This part carries the bowl, lid hinges and lock of a vacuum centrifuge above its motor; 2,000 a year. Datum: rotor axis, z = 0 on the chassis, points (x,y) in mm, rear +y. Its top is at z = 161, directly under the housing, which is 320.6 wide inside. The bowl drops in, radius 123.5 with heater and sensor, and hangs on M4 studs at radius 131 (30°, 150°, 210°, 330°); leads leave at 65° and 85°. Other joints: hinge blocks M4 (±143,133/149), lock studs M4 (95/125,123), bulkhead M3 (±120,146), chassis M4 (±145,−85/95). The lid's hook sweeps x 146 to 149, y 81 to 108. A 2.5 mm release wire enters from the right at y = 99, z = 148. Pulling the lid's front with 100 N lifts at the hook with 628 N and presses on the hinges with 528 N. The rotor turns at 23.3 Hz.

A bridge leaves the space under the bowl free for the motor. I fold it from 3 mm galvanised steel: a top 320 mm wide, two sides, and feet turned 21.5 mm inward onto the chassis.

The bowl's hole is 248 mm, which just passes the sensor. A notch out to radius 130.5 lets the leads of heater and sensor pass as the bowl goes in.

The hook's slot, 6 × 36 mm, gives 1.5 mm on each flat side of the hook and room for its swing. Its outer edge lies only 3.5 mm from the start of the bend, and folding would pull it out of shape. So it is milled after folding, with a 6 mm cutter; the round ends that this leaves, beyond y = 81 and 111, stay clear of the hook. 

The housing lies on the top, so the bulkhead's holes are countersunk for flush heads; they are drilled in a jig after folding. The release wire gets a 4 mm hole.

A window of 190 × 100 mm takes 0.44 kg out of each side and leaves posts 34 and 36 mm wide. I estimate the up-and-down mode at 34 Hz, above the 23.3 Hz of running; that is to be tested.

The part in CadQuery (millimetres):

```python
"""Deck. A bridge that carries chamber, lock and hinges. Here z = 0 lies 38 mm below the chassis's top, on which the deck stands."""

import math

import cadquery as cq

belt_z = 38
top_z = 202
wall = 3
deck_t = 3
deck_half = 160
deck_front = -132
deck_rear = 155
deck_z = top_z - wall
deck_screws = [(x, y) for x in (-145, 145) for y in (-85, 95)]
bulkhead_bolts = [(-120, 146), (120, 146)]
bowl_r = 118


def polar(r, angle):
    a = math.radians(angle)
    return (r * math.cos(a), r * math.sin(a))


rim_studs = [polar(131, a) for a in (30, 150, 210, 330)]
heater_angle = 65
sensor_angle = 85
hinge_x = 143
hinge_screws = (133, 149)
lock_y = 99
lock_z = 186
hook_x = 146
hook_t = 3
lock_studs = [(95, 123), (125, 123)]

hinge_holes = [(side * hinge_x, y) for side in (-1, 1) for y in hinge_screws]

flat = deck_half - 2 * deck_t
length = deck_rear + 105
height = deck_z - belt_z
flange_x = deck_half - deck_t / 2 - 20
top = cq.Workplane("XY", origin=(0, 0, deck_z))

# bent sheet: the inside radius is one thickness
inside = (
    cq.Workplane("XY", origin=(0, -105, belt_z + deck_t))
    .box(2 * (deck_half - deck_t), length, height - 2 * deck_t, centered=(True, False, False))
    .edges("|Y")
    .fillet(deck_t)
)
opening = cq.Workplane("XY", origin=(0, -105, belt_z)).box(
    2 * flange_x, length, 2 * deck_t, centered=(True, False, False)
)
deck = (
    cq.Workplane("XY", origin=(0, -105, belt_z))
    .box(2 * deck_half, length, height, centered=(True, False, False))
    .edges("|Y")
    .fillet(2 * deck_t)
    .cut(inside)
    .cut(opening)
)

front = (
    cq.Workplane("XY", origin=(0, 0, deck_z))
    .polyline([(-flat + 10, -105), (-100, deck_front), (100, deck_front), (flat - 10, -105)])
    .close()
    .extrude(-deck_t)
)
deck = deck.union(front)

# the leads of heater and sensor pass here
start, end = heater_angle - 3, sensor_angle + 3
middle = (start + end) / 2
r_in, r_out = bowl_r + 6 - 13 / 2, bowl_r + 6 + 13 / 2
lead_slot = (
    cq.Workplane("XY", origin=(0, 0, deck_z))
    .moveTo(*polar(r_in, start))
    .threePointArc(polar(r_in, middle), polar(r_in, end))
    .tangentArcPoint(polar(r_out, end), relative=False)
    .threePointArc(polar(r_out, middle), polar(r_out, start))
    .tangentArcPoint(polar(r_in, start), relative=False)
    .close()
    .extrude(-deck_t)
)

deck = (
    deck.copyWorkplane(top)
    .circle(bowl_r + 6)
    .cutBlind(-deck_t)
    .cut(lead_slot)
    .copyWorkplane(top)
    .center(hook_x + hook_t / 2, lock_y - 3)
    .slot2D(36, hook_t + 3, 90)  # for the hook; milled after folding, as it lies close to the bend
    .cutBlind(-deck_t)
    .copyWorkplane(top)
    .pushPoints(rim_studs + hinge_holes)
    .circle(2.25)
    .cutBlind(-deck_t)
    .copyWorkplane(top)
    .pushPoints(lock_studs)
    .circle(2)
    .cutBlind(-deck_t)
    .copyWorkplane(cq.Workplane("XY", origin=(0, 0, belt_z)))
    .pushPoints(deck_screws)
    .circle(4.5 / 2)
    .cutBlind(deck_t)
)

window = (
    cq.Workplane("XY", origin=(0, 26, 115))
    .box(2 * deck_half, 190, 100)
    .edges("|X")
    .fillet(15)
)

result = (
    deck.cut(window)
    .copyWorkplane(cq.Workplane("YZ", origin=(deck_half, lock_y, lock_z)))
    .circle(4 / 2)
    .cutBlind(-deck_t)
    .copyWorkplane(top)
    .pushPoints(bulkhead_bolts)
    .cskHole(3.4, 6.8, 90)
)
```
